A robot's base has a motor housing at its rear that is open at the top. Close it with a removable cap.

Take the centre of the housing's rim as zero, x toward the robot's front. The rim is flat, about 62 mm along x and 88 mm across, with rounded corners. It has four M3 threads at x ±23.5, y ±37.

A motor 40 mm square stands at x 0.8 and rises 10 mm above the rim, with thin wires beside it up to 7 mm high. In front, the robot's round shoulder turns past at x 33.5, so the cap must not touch it.

The cap carries no load beyond knocks and leaning hands in a classroom. It comes off whenever the backup battery under it is changed. 1,000 a year; moulds open straight, without slides.

Knocks, a visible place and 1,000 a year point to ABS, injection moulded in colour in a two-plate mould.

The cap follows the rim at 61 by 88 mm. Its front edge is at x 30.5, 3 mm from the turning shoulder. It is 15 mm high with a 2.5 mm wall, so the inside is 12.5 mm high and clears the motor by 2.5 mm. The crown curves in by 7 mm toward the top, which also gives the walls their draft.

The four screws sit in recesses that reach down to a 2.5 mm floor at the rim, so short M3 screws clamp plastic directly on metal. The recesses run out through the sides and draw in the mould's opening direction.

The model, in CadQuery:

```python
"""Tail cap. The rim is on z = 0 with its centre at x -114.5: x counts from the axis that the robot's shoulder turns about."""

import math
import cadquery as cq

DRAFT = 1.5
COVER_WALL, COVER_DRAFT, WELL_D, WELL_BOSS_D, WELL_FLOOR_R, COVER_HOLE = 2.5, 4, 7.8, 11.8, 0.4, 3.8


def polar(radius, angle, centre=(0, 0)):
    return centre[0] + radius * math.cos(angle), centre[1] + radius * math.sin(angle)


def both(*spots):
    """Each place and its mirror image."""
    return [(u, way * v) for u, v in spots for way in (1, -1)]


def oblong(u0, v0, u1, v1, r):
    """The corner circles of a rounded rectangle."""
    return [(u0 + r, v0 + r, r), (u1 - r, v0 + r, r), (u1 - r, v1 - r, r), (u0 + r, v1 - r, r)]


CAP_SCREWS = both((-91, 37), (-138, 37))
CAP_CIRCLES = oblong(-145, -44, -84, 44, 9)
CAP_HEIGHT, CAP_EDGE, CAP_FULLNESS, CAP_BLEND = 15, 7, 1.3, 1


def arcs_round(circles, inset=0):
    """Start, middle and end of each arc of a band laid anticlockwise round circles (x, y, r)."""
    circles = [(x, y, r - inset) for x, y, r in circles]
    normals = [math.atan2(y1 - y0, x1 - x0) - math.acos((r0 - r1) / math.hypot(x1 - x0, y1 - y0))
               for (x0, y0, r0), (x1, y1, r1) in zip(circles, circles[1:] + circles[:1])]
    arcs = []
    for k, (x, y, r) in enumerate(circles):
        sweep = (normals[k] - normals[k - 1]) % (2 * math.pi)
        arcs.append([polar(r, normals[k - 1] + share * sweep, (x, y)) for share in (0, 0.5, 1)])
    return arcs


def outline(circles, inset=0, z=0):
    """A closed wire of tangent lines and arcs round the circles."""
    arcs = arcs_round(circles, inset)
    path = cq.Workplane("XY", origin=(0, 0, z)).moveTo(*arcs[0][0])
    for arc, following in zip(arcs, arcs[1:] + arcs[:1]):
        path = path.threePointArc(arc[1], arc[2]).lineTo(*following[0])
    return path.close()


def slab(circles, z0, z1, draft=DRAFT, edge=0):
    """The outline drawn from z0 down to z1, narrowing by the draft, with its far edge rounded."""
    part = outline(circles).extrude(z0 - z1, taper=draft)
    if edge:
        part = part.faces(">Z").edges().fillet(edge)
    return part.mirror("XY").translate((0, 0, z0))


def lugs(circles, spots, d, z0, z1, draft=DRAFT, edge=0):
    """Bosses that run out through the nearest corner of an outline."""
    r = d / 2 + (z0 - z1) * math.tan(math.radians(draft))
    bosses = []
    for u, v in spots:
        x, y, corner_r = min(circles, key=lambda c: math.dist(c[:2], (u, v)))
        rim = polar(corner_r, math.atan2(v - y, u - x), (x, y))
        end = (u + 3 * (rim[0] - u), v + 3 * (rim[1] - v))
        bosses.append(slab([(u, v, r), (*end, r + 1)], z0, z1, draft, edge))
    return bosses


def dome(wall=0):
    """The crowned body of the cover or, with a wall, the room inside it."""
    high, wide = CAP_HEIGHT - wall, CAP_EDGE - wall
    sections = []
    for t in (0, 0.03, 0.07, 0.13, 0.21, 0.3, 0.4, 0.5, 0.62, 0.75, 0.88, 1):
        a, b, c = (1 - t) ** 2, 2 * CAP_FULLNESS * t * (1 - t), t * t
        inset = wall + (b * high * math.tan(math.radians(COVER_DRAFT)) + c * wide) / (a + b + c)
        rise = (b * 0.97 + c) / (a + b + c)
        sections.append(outline(CAP_CIRCLES, inset, rise * high).val())
    return cq.Workplane(obj=cq.Solid.makeLoft(sections))


def cover_outside():
    outside = dome()
    for well in lugs(CAP_CIRCLES, CAP_SCREWS, WELL_D, CAP_HEIGHT + 1, COVER_WALL, edge=WELL_FLOOR_R):  # recesses for the screws
        outside = outside.cut(well)
    holes = (
        cq.Workplane("XY", origin=(0, 0, -2 * COVER_WALL))
        .pushPoints(CAP_SCREWS)
        .circle(COVER_HOLE / 2)
        .extrude(4 * COVER_WALL)
    )
    return outside.cut(holes)


def cover_inside():
    room = dome(COVER_WALL)
    bosses = lugs(CAP_CIRCLES, CAP_SCREWS, WELL_BOSS_D, CAP_HEIGHT + 1, -1)
    old_edges = cq.Compound.makeCompound([edge for body in [room, *bosses] for edge in body.edges().vals()])

    def is_joint(edge):
        """An edge where a boss meets the room, above the rim."""
        middle = edge.positionAt(0.5)
        return 1 <= middle.z <= CAP_HEIGHT and old_edges.distance(cq.Vertex.makeVertex(*middle.toTuple())) > 0.01

    inside = room
    for boss in bosses:
        inside = inside.cut(boss)
    return inside.edges().filter(is_joint).fillet(CAP_BLEND)


result = cover_outside().cut(cover_inside())
```
